This is the rear half of a toy quadcopter's middle frame; we need 50,000 a year. In mm: x from the middle, y rearward from the joint with the front half, z from the floor.

- Two 8 mm arm tubes lie in the joint plane, rising outward at 14 degrees to x ±90, z 110. Each may see 25 N fore or aft there.
- Joint screws, 1.7, come from the front at x ±17.3, z 85.2 and 98.6. The lower two also hold a 2.2 thick link in the joint.
- A cell 25 x 9 slides in from behind at z 71.2.
- Its door turns on 2.4 pegs at y 26.65, z 64.05, reaching x ±10.8. A belly skin fitted later closes in under them. The door's latch, 13 wide, catches at y 24.4 under z 103.
- A top shell stands on z 103, back to y 57, with screws at (±9.5, 44) and tabs, 1.8 x 0.8, at (±17.7, 14).
- A slide switch, 8.6 x 4.4, sits at (0, 44) with its lever down.
- Board: underside z 106.5, screws at (±11.5, 19). Wires rise to it from the cell and from the arm tubes' inner ends.
- Belly and legs: 2.3 screws at (±10.5, 13), from z 63 up. Side trim: 1.7 screws at y 8.4, z 78.

Cell, door, switch and shell all meet here, so one ABS moulding holds their places to each other. Half sleeves with webs that reach 13 mm from the joint take the arms, and bosses beside them take the joint screws' threads.

The bay widens toward the door, which frees both the cell and the mould's core. Two ribs sloping at 30 degrees lead the cell's front edge under the bulkhead at z 81.

The door's pegs sit in forks with 2.6 mm slots, open below. They need no spring fit, because the belly skin closes the slots later.

The deck runs on behind the bay as a shelf and shuts the shell from below. It is 1.3 mm thick at the bay's mouth and about 1.0 mm at the tail. A 13.8 mm wide opening in it catches the latch, and others pass the wires, the switch's lever and the board's warm air. A low wall round the switch keeps it in place.

The model, in CadQuery:

```python
"""Rear chassis."""

import math
import cadquery as cq

WALL, SKIN = 0.95, 0.8  # SKIN: the polypropylene shells, which give in a crash
RIB_T = 1.1  # at the root
DRAFT = 1.0
FINE_DRAFT = 0.6  # ribs, bosses, bores and long walls
LEAD_IN = 0.3
PILOT_D = 1.35
CLEAR_D = 1.9
BOSS_D = 3.6
BIG_PILOT_D = 1.85
BIG_BOSS_D = 4.4
HUB = 90  # rotor axes from the centre, along x and y
TUBE_Z = 110
TUBE_D = 8
DIHEDRAL = 14  # the cross tubes rise outward
CROSS_START, CROSS_L = 6, 81  # a cross tube, which is the arm's tube, starts 6 inward of x 90, z 110 and is 81 long
CROSS_PEGS = (4, 9.5)
PEG_D = 3.6
SLIT = 0.3  # between the halves of a clamp, so that they bear on the tube
SAW_GAP, LIP_D = 0.3, 6.8  # room at each end of a tube, and the lip that keeps the wires off its edge
TEE_STUB_D = 10
EAR_AT, EAR_OFF, EAR_D = 16.5, 6.5, 4  # clamp screws above and below the cross tube
LINK_L = 60
LINK_T = 2.2
BODY_HALF, CHEEK_Y, HOOD_END = 20, -32, -3
KEEL_Z = 62
KEEL_END = 29
PLATE_FIX_Z, PLATE_SCREW_Y = 78, 8.4
CHASSIS_HALF, CHASSIS_L, CHASSIS_Z, DECK_Z = 14.6, 26, 70, 103  # length of one half
DECK_T = 1.3
REAR_HATCH_YS = (3.5, 12)
BAY_TOP_Z = 81
BAY_VENT_HALF = 7
BAY_VENT_YS = ((2.5, 10.5), (15.5, 23))
ROOT_AT, ROOT_BOSS_L = 63.5, 6.5  # the arm's sleeve ends ROOT_AT inward of x 90, z 110, along the tube
ROOT_WEB_T, ROOT_WEB_MOUTH, ROOT_WEB_L = 1.2, 5.4, 13  # before and behind the sleeves, against a knock on an arm
WIRE_NOTCH_HALF, WIRE_NOTCH_ZS = 3.3, (87.5, 97)  # where the wires leave the cross tubes
RAMP_X, RAMP_ANGLE = 10.5, 30  # two ribs lead the cell under the bulkhead
TAIL_VENT_HALF, TAIL_VENT_YS = 12, (29.5, 38.5)
SKID_SCREW_X = 10.5
SKID_SCREW_Y = 13
SHELL_END, SHELL_TAIL = 57, 13
SHELL_ROWS = [(HOOD_END + 0.05, 20.2, 126.3), (12, 19.9, 125.4), (28, 19.2, 122.2), (41, 18.2, 118.6), (SHELL_END, 16.2, 113.5)]  # y, half width, top
SHELL_FULLNESS = 2.8
SHELL_SCREW_X, SHELL_SCREW_Y, SHELL_TAB_X, SHELL_TAB_Y, SHELL_TAB_W = 9.5, 44, 17.7, 14, 1.8
HINGE_Y, HINGE_Z, HINGE_D, HINGE_PLAY = CHASSIS_L + 0.65, 64.05, 2.4, 0.2  # the pegs lie on the keel
DOOR_TAB_HALF = 9
FORK_T, FORK_TOP_Z = 1.6, 68
LATCH_HALF = 6.5
BARB_Y = 24.4
BARB_L = 5.4
BARB_PLAY = 0.35
BOARD_Z = 106.5
BOARD_HOLE_X = 11.5
BOARD_HOLE_Y = 19
BOARD_REST_AT = (7, 1.8)
SWITCH_L = 8.6
SWITCH_W = 4.4
SWITCH_LEVER = (2, 1.5, 4)
SWITCH_TRAVEL = 2
UP = (0, 0, 1)
DOWN = (0, 0, -1)
RIGHT = (-1, 0, 0)
ASTERN = (0, 1, 0)
SIDES = (1, -1)


def sin(degrees):
    return math.sin(math.radians(degrees))


def cos(degrees):
    return math.cos(math.radians(degrees))


def tan(degrees):
    return math.tan(math.radians(degrees))


ARM = cq.Location((HUB, 0, TUBE_Z), (0, 1, 0), -DIHEDRAL)
ROOT_SCREW_X, _, LINK_SCREW_Z = (ARM * cq.Location((-EAR_AT - LINK_L, 0, -EAR_OFF))).toTuple()[0]
ROOT_SCREW_ZS = (LINK_SCREW_Z, LINK_SCREW_Z + 2 * EAR_OFF / cos(DIHEDRAL))


def on_arm(body):
    """A body drawn in the arm's frame, put in its place."""
    return cq.Workplane(obj=body.val().moved(ARM))


def block(x0, x1, y0, y1, z0, z1):
    return cq.Workplane("XY", origin=(x0, y0, z0)).box(x1 - x0, y1 - y0, z1 - z0, centered=False)


def post(at, way, diameter, length, draft=0):
    """A boss or pin from a point along a way; with draft it widens as it goes."""
    if draft:
        return cq.Workplane(obj=cq.Solid.makeCone(diameter / 2, diameter / 2 + length * tan(draft), length, cq.Vector(at), cq.Vector(way)))
    return cq.Workplane(obj=cq.Solid.makeCylinder(diameter / 2, length, cq.Vector(at), cq.Vector(way)))


def turned(profile):
    """A profile of (radius, length) revolved about the arm's axis, its length running inward."""
    return cq.Workplane("XY").polyline([(-along, -radius) for radius, along in profile]).close().revolve(360, (0, 0), (1, 0))


def pilot(at, way, depth, diameter=PILOT_D):
    """A hole with a lead-in at its mouth."""
    r = diameter / 2
    mouth = cq.Solid.makeCone(r + LEAD_IN / 2, r, LEAD_IN, cq.Vector(at), cq.Vector(way))
    return post(cq.Vector(at) + cq.Vector(way) * LEAD_IN, way, diameter, depth - LEAD_IN).union(mouth)


def carved(plane, points, other_plane, other_points):
    """The body that has these outlines, each seen square to its plane."""
    first = cq.Workplane(plane).workplane(offset=-200).polyline(points).close().extrude(400)
    return first.intersect(cq.Workplane(other_plane).workplane(offset=-200).polyline(other_points).close().extrude(400))


def tube_peg(along):
    return post((-along, TUBE_D / 2 + 0.4, 0), (0, -1, 0), PEG_D, 1.7, -2)


def keel_floor(y):
    """Height of the keel's inner face, which has draft toward the tail."""
    return KEEL_Z + SKIN + (KEEL_END - y) * tan(FINE_DRAFT)


def body_half(y):
    return BODY_HALF + (y - CHEEK_Y) * tan(FINE_DRAFT)


def deck_under(y):
    return DECK_Z - DECK_T + (y - CHASSIS_L) * tan(FINE_DRAFT)


def shell_section(y, half, top, base):
    """An arch across the body: a superellipse that leans in from its feet."""
    high = top - base
    lean = min(tan(1.5) * high, 0.6 * half)
    turns = [k * math.pi / 400 for k in range(401)]
    rises = [abs(math.sin(t)) ** (2 / SHELL_FULLNESS) if 0 < k < 400 else 0 for k, t in enumerate(turns)]
    fine = [cq.Vector((half - lean * r) * math.copysign(abs(math.cos(t)) ** (2 / SHELL_FULLNESS), math.cos(t)), y, base + high * r) for t, r in zip(turns, rises)]
    run = [0]
    for a, b in zip(fine, fine[1:]):
        run.append(run[-1] + (b - a).Length)
    points = [fine[0]]
    for k in range(1, 12):
        s = run[-1] * k / 12
        i = sum(r <= s for r in run) - 1
        points.append(fine[i] + (fine[i + 1] - fine[i]) * ((s - run[i]) / (run[i + 1] - run[i])))
    points.append(fine[-1])
    ways = [cq.Vector(-lean, 0, way * high).normalized() * (run[-1] / 12) for way in SIDES]
    arch = cq.Edge.makeSpline(points, tangents=ways, parameters=list(range(13)), scale=False)
    return cq.Wire.assembleEdges([arch, cq.Edge.makeLine(fine[-1], fine[0])])


def shell_skin():
    """The top shell's arch along its rows, closed by a dome at the tail."""
    guide = cq.Edge.makeSpline([cq.Vector(half, y, top) for y, half, top in SHELL_ROWS])
    start, dome = SHELL_ROWS[0][0], SHELL_END - SHELL_TAIL
    stations = [(start + (dome - start) * k / 8, 1) for k in range(8)]
    stations += [(dome + SHELL_TAIL * sin(a), cos(a)) for a in range(0, 81, 10)]
    sections = []
    for y, size in stations:
        half, _, top = guide.positionAt(max((y - start) / (SHELL_END - start), 0)).toTuple()
        sections.append(shell_section(y, half * size, DECK_Z + (top - DECK_Z) * size, DECK_Z))
    return cq.Workplane(obj=cq.Solid.makeLoft(sections))


def chassis_half(y):
    return CHASSIS_HALF - abs(y) * tan(FINE_DRAFT)


def root_hollows():
    """Tube saddles, link gaps, clamp screw holes and the wires' notch."""
    floor, middle = CROSS_START + CROSS_L + SAW_GAP, HUB / cos(DIHEDRAL) + 1
    saddle = turned([(0, ROOT_AT - 1), (TUBE_D / 2, ROOT_AT - 1), (TUBE_D / 2, floor), (LIP_D / 2, floor), (LIP_D / 2, middle), (0, middle)])
    # room for the link's eye under a cross tube
    gap = block(-(EAR_AT + LINK_L + EAR_D / 2 + 0.3), 1 - ROOT_AT, -LINK_T / 2, LINK_T / 2, -EAR_OFF - EAR_D, -2)
    hollows = on_arm(saddle).union(on_arm(gap))
    for z in ROOT_SCREW_ZS:
        hollows = hollows.union(post((ROOT_SCREW_X, -1, z), ASTERN, PILOT_D, ROOT_BOSS_L + 1))
    low, high = WIRE_NOTCH_ZS
    notch = (
        cq.Workplane("ZX", origin=(0, -1, (low + high) / 2))
        .rect(high - low, 2 * WIRE_NOTCH_HALF)
        .extrude(WIRE_NOTCH_HALF + 1, taper=DRAFT)
    )
    return hollows.mirror("YZ", union=True).union(notch)


def root_beam():
    """The two arms' half sleeves meet in the middle of the chassis, and a web runs along their backs."""
    sleeve, wall, middle = TEE_STUB_D / 2, (HUB - CHASSIS_HALF) / cos(DIHEDRAL), HUB / cos(DIHEDRAL) + 2
    mouth, edge, foot = ROOT_AT + 0.6, ROOT_WEB_T / 2, ROOT_WEB_T / 2 + ROOT_WEB_L * tan(FINE_DRAFT)
    web = carved(
        "XY", [(-mouth, 0), (-mouth, ROOT_WEB_MOUTH), (-wall, ROOT_WEB_L), (-middle, ROOT_WEB_L), (-middle, 0)],
        "YZ", [(0, foot), (ROOT_WEB_L + 1, edge), (ROOT_WEB_L + 1, -edge), (0, -foot)],
    )
    tube = turned([(0, ROOT_AT), (TUBE_D / 2 - 0.2, ROOT_AT), (sleeve, ROOT_AT + 0.5), (sleeve, middle), (0, middle)])
    return (
        on_arm(tube)
        .union(on_arm(web))
        .intersect(block(0, HUB, 0, CHASSIS_L, CHASSIS_Z, TUBE_Z))
        .mirror("YZ", union=True)
    )


def chassis_fittings():
    """All bosses outside the rear chassis."""
    plate_fix = (body_half(PLATE_SCREW_Y) - WALL - 0.02, PLATE_SCREW_Y, PLATE_FIX_Z)
    low = keel_floor(SKID_SCREW_Y)
    skid_screw = (SKID_SCREW_X, SKID_SCREW_Y, low)
    # a cross rib ties the two skids' bosses
    rib = (
        cq.Workplane("YX", origin=(0, SKID_SCREW_Y, CHASSIS_Z + 0.3))
        .rect(RIB_T, 2 * (CHASSIS_HALF - 0.3))
        .extrude(CHASSIS_Z + 0.3 - low, taper=FINE_DRAFT)
    )
    return (
        cq.Workplane("ZX")
        .pushPoints([(z, ROOT_SCREW_X - 2) for z in ROOT_SCREW_ZS])
        .slot2D(4 + EAR_D - 0.1, EAR_D - 0.1, 90)
        .extrude(ROOT_BOSS_L, taper=FINE_DRAFT)
        .union(post(plate_fix, RIGHT, BOSS_D + 0.2, 7, FINE_DRAFT))
        .cut(pilot(plate_fix, RIGHT, 4.7))
        .cut(block(0, CHASSIS_HALF - 0.6, -30, 30, 60, 110))
        .union(post((BOARD_HOLE_X, BOARD_HOLE_Y, BOARD_Z), DOWN, BOSS_D, BOARD_Z - DECK_Z + 0.3, DRAFT))
        .union(post(skid_screw, UP, BIG_BOSS_D, CHASSIS_Z + 0.3 - low, FINE_DRAFT))
        .mirror("YZ", union=True)
        .union(rib)
        .cut(pilot(skid_screw, UP, CHASSIS_Z - low, BIG_PILOT_D).mirror("YZ", union=True))
    )


def root_pegs():
    first, second = [on_arm(tube_peg(CROSS_START + CROSS_L - at)) for at in CROSS_PEGS]
    return first.union(second).mirror("YZ", union=True)


def rear_room():
    """It widens toward the door."""
    low, high = CHASSIS_Z + WALL, DECK_Z - DECK_T
    return (
        cq.Workplane("XZ", origin=(0, CHASSIS_L, (low + high) / 2))
        .rect(2 * (chassis_half(CHASSIS_L) - WALL), high - low)
        .extrude(CHASSIS_L, taper=FINE_DRAFT)
    )


def cell_ramp():
    """Hangs under the beam's web, and slopes down to the bulkhead's edge."""
    start, top, end = SLIT / 2 + WALL, TUBE_Z - (HUB - RAMP_X) * tan(DIHEDRAL), ROOT_WEB_L - 0.5
    return carved(
        "YZ", [(start / 2, BAY_TOP_Z), (start, BAY_TOP_Z), (end, BAY_TOP_Z + (end - start) * tan(RAMP_ANGLE)), (end, top), (start / 2, top)],
        "XY", [(RAMP_X - 0.6, 0), (RAMP_X + 0.6, 0), (RAMP_X + WALL / 2, ROOT_WEB_L), (RAMP_X - WALL / 2, ROOT_WEB_L)],
    )


def shelf_holes():
    """Through the rear deck: latch catch, air outlet for the board, switch lever, shell tabs and screws."""
    low, high = DECK_Z - 1.7, DECK_Z + 1
    lever_x, lever_y = (SWITCH_LEVER[0] + SWITCH_TRAVEL + 1) / 2, (SWITCH_LEVER[1] + 1) / 2
    tab_x = SHELL_TAB_W / 2 + 0.1
    return (
        block(SHELL_TAB_X - tab_x, SHELL_TAB_X + tab_x, SHELL_TAB_Y - 0.6, SHELL_TAB_Y + 0.6, low, high)
        .union(post((SHELL_SCREW_X, SHELL_SCREW_Y, low), UP, CLEAR_D, high - low))
        .mirror("YZ", union=True)
        .union(block(-LATCH_HALF - 0.4, LATCH_HALF + 0.4, BARB_Y - BARB_L + 1.5, BARB_Y + BARB_PLAY, low, high))
        .union(block(-TAIL_VENT_HALF, TAIL_VENT_HALF, *TAIL_VENT_YS, low, high).edges("|Z").fillet(2))
        .union(block(-lever_x, lever_x, SHELL_SCREW_Y - lever_y, SHELL_SCREW_Y + lever_y, low, high))
    )


fork_x, fork_z, slot = DOOR_TAB_HALF + HINGE_PLAY, HINGE_Z - HINGE_D / 2, HINGE_D / 2 + HINGE_PLAY / 2
prong = slot + 1.2

# closes the top shell from below
shelf = cq.Workplane(obj=cq.Solid.extrudeLinear(shell_skin().faces("<Z").val(), cq.Vector(0, 0, -3))).intersect(
    cq.Workplane("YZ", origin=(-30, 0, 0))
    .polyline([(0, deck_under(0)), (70, deck_under(70)), (70, DECK_Z + 1), (0, DECK_Z + 1)])
    .close()
    .extrude(60)
)

# the switch's pocket
pocket = (
    cq.Workplane("XY", origin=(0, SHELL_SCREW_Y, DECK_Z))
    .rect(SWITCH_L + 0.3 + 2 * WALL, SWITCH_W + 0.3 + 2 * WALL)
    .rect(SWITCH_L + 0.3, SWITCH_W + 0.3)
    .extrude(2.5)
)

# forks for the door's pegs, open toward the keel
fork = carved(
    "YZ", [(HINGE_Y - prong, fork_z), (HINGE_Y + prong, fork_z), (HINGE_Y + prong - 0.1, FORK_TOP_Z - 1), (CHASSIS_L, FORK_TOP_Z), (CHASSIS_L, CHASSIS_Z + 0.3), (HINGE_Y - prong - 0.15, CHASSIS_Z + 0.3)],
    "XZ", [(fork_x + 0.08, fork_z), (fork_x + FORK_T, fork_z), (fork_x + FORK_T + 0.08, CHASSIS_Z + 0.4), (fork_x, CHASSIS_Z + 0.4)],
)
fork_slot = block(-20, 20, HINGE_Y - slot, HINGE_Y + slot, 60, HINGE_Z + slot).edges("|X and >Z").fillet(slot - 0.05)

chassis = (
    cq.Workplane("XY", origin=(0, 0, CHASSIS_Z))
    .polyline([(-chassis_half(0), 0), (chassis_half(0), 0), (chassis_half(CHASSIS_L), CHASSIS_L), (-chassis_half(CHASSIS_L), CHASSIS_L)])
    .close()
    .extrude(DECK_Z - 0.5 - CHASSIS_Z)
    .union(shelf)
    .cut(rear_room())
    .union(block(-CHASSIS_HALF + 0.6, CHASSIS_HALF - 0.6, 0, SLIT / 2 + WALL, BAY_TOP_Z, DECK_Z - 0.5))  # bulkhead
    .union(chassis_fittings())
    .union(root_beam())
    .union(cell_ramp().mirror("YZ", union=True))
    # they back the board where the plugs are pushed in
    .union(post((*BOARD_REST_AT, BOARD_Z), DOWN, 1.6, BOARD_Z - DECK_Z + 0.3, DRAFT).mirror("YZ", union=True))
    .union(pocket)
    .union(fork.mirror("YZ", union=True))
    .cut(fork_slot)
    .cut(block(-40, 40, -SLIT / 2, SLIT / 2, KEEL_Z, BOARD_Z))
    .cut(root_hollows())
    .cut(pilot((BOARD_HOLE_X, BOARD_HOLE_Y, BOARD_Z), DOWN, BOARD_Z - DECK_Z + 1.5).mirror("YZ", union=True))
    # the wires rise through it to the flight board
    .cut(block(-CHASSIS_HALF + 1.5, CHASSIS_HALF - 1.5, *REAR_HATCH_YS, DECK_Z - 1.7, DECK_Z + 1))
    .cut(shelf_holes())
)
for ys in BAY_VENT_YS:  # they let the cell's heat out
    chassis = chassis.cut(block(-BAY_VENT_HALF, BAY_VENT_HALF, *ys, CHASSIS_Z - 1, CHASSIS_Z + 1.6).edges("|Z").fillet(2))

result = chassis.union(root_pegs())
```
